- Last frame of a drone's pod. The engine hangs behind it: about 30 kg, centred 0.3 m aft, at 12 g on landing, with half of that sideways.
- Datum: pod axis (x, z).
- Fits inside a superellipse of power 3, half width 229, half height 259, crown and keel falling 2°; round 30 × 30 × 4 angles at (±148, 186) and 40 × 25 × 4 tees at (±70, −210).
- Engine bolts M10: (±110, 165), (±110, −25).
- Threads needed: M10 at (±120, −180) for a cross beam; M6 at (±180, 55), (±205, 55) for lifting eyes; M5 at about (±169, ±172), (±207, −68) for the cowl; M4 at (±74, 200), (±64, −165) for equipment.
- Passages: 26 mm at (−170, 140), 20 mm at (25, −228).
- Hatch hinge: 4 mm pins on an axis at z 272; the leaf is 65 wide with a 6 mm knuckle radius.
- 30 a year.

On landing the engine pulls with 30 × 12 × 9.81 = 3.5 kN, 0.3 m behind the frame: 1.06 kN m. Over the 190 mm between upper and lower bolts that is 5.6 kN, or 2.8 kN on each bolt. The sideways half brings 0.53 kN m over the 220 mm between left and right bolts: 2.4 kN, or 1.2 kN on each. The worst bolt takes both, 4.0 kN.

A 10 mm plate of 7075 takes this and is thick enough to hold the M4 to M10 threads directly, so no nuts are needed inside the closed pod. The laser cuts the outline; small, tapped and fitting holes are made in a jig.

Four windows lighten the plate. The largest, 170 × 200, leaves 25 mm of metal to the nearest engine holes.

The hatch's hinge is part of the frame. Two ears 24 mm wide rise to z 278, with 66 mm between them for the 65 mm leaf. The edge between them stops at z 264, 2 mm below the knuckle. The pins' holes are reamed 0.02 mm under 4 mm, so the pins stay in by their press fit.

CAD program (build123d, mm):

```python
"""Engine frame: x to the left wing and y up from the pod's axis (y is the brief's z), z forward from the rear face."""

import functools
from bisect import bisect
from itertools import accumulate
from math import cos, hypot, pi, radians, sin, sqrt, tan
from build123d import *

GLUE = 0.15
SEAM = 1
CLEAR = {3: 3.4, 4: 4.5, 5: 5.5, 6: 6.6, 8: 9, 10: 11, 12: 13.5}
TIGHT = 0.02  # a dowel's hole is reamed so much under
POD_HALF, POD_HIGH, POD_FULL, POD_DRAFT = 230, 260, 3, 2
POD_END = 1080
TAPER_Y = -600
NOSE_Y = -1420
NOSE_Z = -10
NOSE_FULL = 2.3
NOSE_POWER = 2.4
SIDE_WALL = 1
TAPER_WALL = 2.4
COWL_WALL = 2.3
COVER_Z = 150
COWL_Y, COWL_END = 1090, 1585
COWL_ROWS = [(COWL_Y, 250, -260, 260), (1130, 250, -260, 260), (1210, 250, -250, 259), (1300, 248, -222, 254), (1400, 244, -176, 243), (1480, 238, -138, 226), (1540, 226, -110, 205), (COWL_END, 200, -88, 180)]
CLEAT_HOLE = 38
CLEAT_SCREW_Y = 1103
CLEAT_Z = (-190, -60, 205)
FRAME_T = 10
FIREWALL_T = 0.5
BAY_FRAMES = (-568, -200)
UPPER_X, UPPER_Z, UPPER_SIDE, UPPER_T = 148, 186, 30, 4
LOWER_X, LOWER_Z, LOWER_WIDE, LOWER_HIGH, LOWER_T = 70, -210, 40, 25, 4
LOOM = (-170, 140)
HOSE = (25, -228)
WAY_D = 26
SMALL_WAY_D = 20
BEAM_Z = -180
BEAM_BOLTS = (-120, 120)
EYE_Z = 55
EYE_BOLTS = (180, 205)
IGNITION = (70, 130, 45)
PUMP = (44, 110, 44)
IGNITION_Z = 200
PUMP_Z = -165
CASE_EAR = 9
HATCH_AXIS = (POD_END - FRAME_T / 2, 272)
HATCH_EAR_X = 45
HATCH_EAR = 24
KNUCKLE_R = 6
THRUST_Z = 70
MOUNTS = (110, 95)
HIGH = (Align.CENTER, Align.CENTER, Align.MAX)


def facing(point, way):
    """A place whose z axis points the given way."""
    return Plane(Vector(point), z_dir=Vector(way)).location


def flipped(place):
    """The same place on the other side of the aircraft, for a mirrored piece or one that is symmetric in x."""
    p = Plane(place)
    return Plane((-p.origin.X, p.origin.Y, p.origin.Z), (p.x_dir.X, -p.x_dir.Y, -p.x_dir.Z), (-p.z_dir.X, p.z_dir.Y, p.z_dir.Z)).location


def both(*places, turn=Rot()):
    """Places on the left side, then on the right; turn is FLAT for a piece that is symmetric in z."""
    return [*places, *(flipped(p) * turn for p in places)]


FLAT = Rot(0, 180, 0)
AFT = Rot(-90, 0, 0)
LEFT = Rot(0, 90, 0)


def grid(x, y):
    return [(i * x, j * y) for i in (-1, 1) for j in (-1, 1)]


def drilled(places, d, depth):
    """Holes that go in against the z axis of each place."""
    with Locations(*places):
        Cylinder(d / 2, depth, align=HIGH, mode=Mode.SUBTRACT)


def circles(points, d):
    with Locations(*points):
        Circle(d / 2, mode=Mode.SUBTRACT)


def windows(rows):
    """Rounded openings in a sketch: x, y, width, height, radius."""
    for x, y, wide, high, r in rows:
        with Locations((x, y)):
            RectangleRounded(wide, high, r, mode=Mode.SUBTRACT)


def polygon(points):
    return Face(Wire.make_polygon(points))


@functools.cache
def half_section(half, low, high, full):
    """Points (x, z) and normals of a rounded box's left half, from keel to crown. Both lean a little, as draft."""
    mid, b, lean = (low + high) / 2, (high - low) / 2, tan(radians(POD_DRAFT))
    fine = []
    for k in range(801):
        c, s = sin(pi * k / 800), -cos(pi * k / 800)
        r = (abs(c) ** full + abs(s) ** full) ** (-1 / full)
        fine.append(Vector(half * r * c, mid + r * s * (b - lean * half * r * c)))
    run = [0, *accumulate((q - p).length for p, q in zip(fine, fine[1:]))]
    out = []
    for k in range(25):
        i = min(bisect(run, s := run[-1] * k / 24) - 1, 799)
        way = (fine[i + 1] - fine[i]).normalized()
        out.append((fine[i] + way * (s - run[i]), Vector(way.Y, -way.X)))
    return out


def pod_scale(y):
    return sqrt(1 - max((TAPER_Y - y) / (TAPER_Y - NOSE_Y), 0) ** NOSE_POWER)


def pod_row(y):
    k = pod_scale(y)
    return POD_HALF * k, NOSE_Z - (POD_HIGH + NOSE_Z) * k, NOSE_Z + (POD_HIGH - NOSE_Z) * k, NOSE_FULL + (POD_FULL - NOSE_FULL) * k * k


def between(rows, y):
    """A smooth curve through the rows of a table, read at y in its first column."""
    rates = [[(v - u) / (b[0] - a[0]) for u, v in zip(a, b)] for a, b in zip(rows, rows[1:])]
    slopes = [rates[0], *([2 * p * q / (p + q) if p * q > 0 else 0 for p, q in zip(a, b)] for a, b in zip(rates, rates[1:])), rates[-1]]
    k = min(max(bisect([row[0] for row in rows], y) - 1, 0), len(rates) - 1)
    step = rows[k + 1][0] - rows[k][0]
    t = min((y - rows[k][0]) / step, 1)
    beyond = y - rows[k][0] - t * step
    return [(1 + 2 * t) * (1 - t) ** 2 * a + t * (1 - t) ** 2 * step * p + t * t * (3 - 2 * t) * b + (t * t * (t - 1) * step + beyond) * q for a, b, p, q in zip(rows[k], rows[k + 1], slopes[k], slopes[k + 1])][1:]


def cowl_row(y):
    return *between(COWL_ROWS, y), POD_FULL


def skin_points(row, y, out=0):
    """Points and normals of the left half at y, on the surface that lies out beyond the outside."""
    points = []
    for k, ((p, n), (q, _)) in enumerate(zip(half_section(*row(y)), half_section(*row(y + 0.01)))):
        slope = (q - p).dot(n) / 0.01
        p += (n if 0 < k < 24 else Vector(0, 1 / abs(n.Y) * (1 if k else -1))) * out * hypot(1, slope)
        points.append((Vector(p.X, y, p.Y), Vector(n.X, -slope, n.Y).normalized()))
    return points


def skin_curve(row, y, out=0, side=1):
    return Edge.make_spline([Vector(side * p.X, p.Y, p.Z) for p, _ in skin_points(row, y, out)], parameters=list(range(25)))


def skin_spot(row, y, z, out=0):
    """The one of the left side's 25 points that lies nearest to the height z, as a place facing outward."""
    points = skin_points(row, y, out)
    return facing(*min(points, key=lambda spot: abs(spot[0].Z - z)))


def pod_outline(y, out, row=pod_row):
    return Face(Wire([skin_curve(row, y, out, side) for side in (1, -1)]))


SIDE_JOINT = BAY_FRAMES[0] - FRAME_T  # the plastic sides of the nose butt on the first bay frame
CLEAT_SPOTS = [skin_spot(cowl_row, CLEAT_SCREW_Y, z) for z in CLEAT_Z]


def frame_blank(y, top=None, longerons=True, thick=FRAME_T, cover=None, gap=GLUE):
    """A frame's outline, x across and y up, with the windows for the longerons. Its shoulders carry a cover of the given wall."""
    outline = lambda wall: pod_outline(y - thick, -wall).moved(AFT * Pos(0, thick - y, 0))
    with BuildSketch() as sketch:
        add(outline((SIDE_WALL if y > SIDE_JOINT else TAPER_WALL) + gap))
        if cover:
            shoulder = Plane.XZ.offset(SEAM / 2 - COVER_Z)
            split(bisect_by=shoulder, keep=Keep.TOP)
            add(outline(cover + 0.05).split(shoulder, Keep.BOTTOM))
        if top:
            with Locations((0, top)):
                Rectangle(3 * POD_HALF, POD_HIGH, align=(Align.CENTER, Align.MIN), mode=Mode.SUBTRACT)
        if longerons:
            upper = upper_section(GLUE).moved(Pos(UPPER_X, UPPER_Z))
            add([upper, upper.mirror(Plane.YZ), *(lower_section(GLUE).moved(Pos(x, LOWER_Z)) for x in (-LOWER_X, LOWER_X))], mode=Mode.SUBTRACT)
            circles([(side * x, z) for side in (-1, 1) for x, z in ((UPPER_X + 5.5, UPPER_Z - 5.5), (LOWER_X, LOWER_Z - 5.5))], FRAME_T)
    return sketch.sketch


def upper_section(play=0):
    side, t = UPPER_SIDE + play, UPPER_T + play
    return polygon([(-play, play), (-play, -side), (t, -side), (t, -t), (side, -t), (side, play)])


def lower_section(play=0):
    half, stem, t, high = LOWER_WIDE / 2 + play, LOWER_T / 2 + play, LOWER_T + play, LOWER_HIGH + play
    return polygon([(-half, play), (-half, -t), (-stem, -t), (-stem, -high), (stem, -high), (stem, -t), (half, -t), (half, play)])


def case_holes(case, z):
    """For a case that lies across a frame."""
    return [(side * (case[1] / 2 + CASE_EAR), z) for side in (-1, 1)]


def cleat_place(spot):
    """A cowl cleat on the firewall: x inward, y aft."""
    p = Plane(spot)
    inward = Vector(-p.z_dir.X, 0, -p.z_dir.Z).normalized()
    corner = p.origin + inward * (COWL_WALL + 0.5)
    return Plane((corner.X, POD_END + FIREWALL_T, corner.Z), inward, inward.cross(Vector(0, 1, 0))).location


CLEATS = both(*(cleat_place(spot) for spot in CLEAT_SPOTS), turn=FLAT)
CLEAT_HOLES = [(p.X, p.Z) for p in ((place * Pos(CLEAT_HOLE, 0, 0)).position for place in CLEATS)]
MOUNT_HOLES = [(x, THRUST_Z + z) for x, z in grid(*MOUNTS)]
FIREWALL_CASES = case_holes(IGNITION, IGNITION_Z) + case_holes(PUMP, PUMP_Z)
EYE_HOLES = [(side * x, EYE_Z) for side in (1, -1) for x in EYE_BOLTS]

with BuildPart() as part:
    with BuildSketch():
        add(frame_blank(POD_END))
        with Locations((-HATCH_EAR_X, HATCH_AXIS[1] + KNUCKLE_R), (HATCH_EAR_X, HATCH_AXIS[1] + KNUCKLE_R)):
            RectangleRounded(HATCH_EAR, 40, 3, align=(Align.CENTER, Align.MAX))
        with Locations((0, HATCH_AXIS[1] - KNUCKLE_R - 2)):
            Rectangle(2 * HATCH_EAR_X, 20, align=(Align.CENTER, Align.MAX))
        windows([(0, 70, 170, 200, 30), (0, -115, 200, 50, 24), (-135, 60, 54, 110, 25), (135, 60, 54, 110, 25)])
        circles(EYE_HOLES, 6)
        circles(MOUNT_HOLES, CLEAR[10])
        circles([(x, BEAM_Z) for x in BEAM_BOLTS], 10)
        circles(CLEAT_HOLES, 5)
        circles(FIREWALL_CASES, 4)
        circles([LOOM], WAY_D)
        circles([HOSE], SMALL_WAY_D)
    extrude(amount=FRAME_T)
    drilled([Pos(HATCH_EAR_X + HATCH_EAR / 2, HATCH_AXIS[1], FRAME_T / 2) * LEFT], 4 - TIGHT, 2 * HATCH_EAR_X + HATCH_EAR)

result = part.part
```
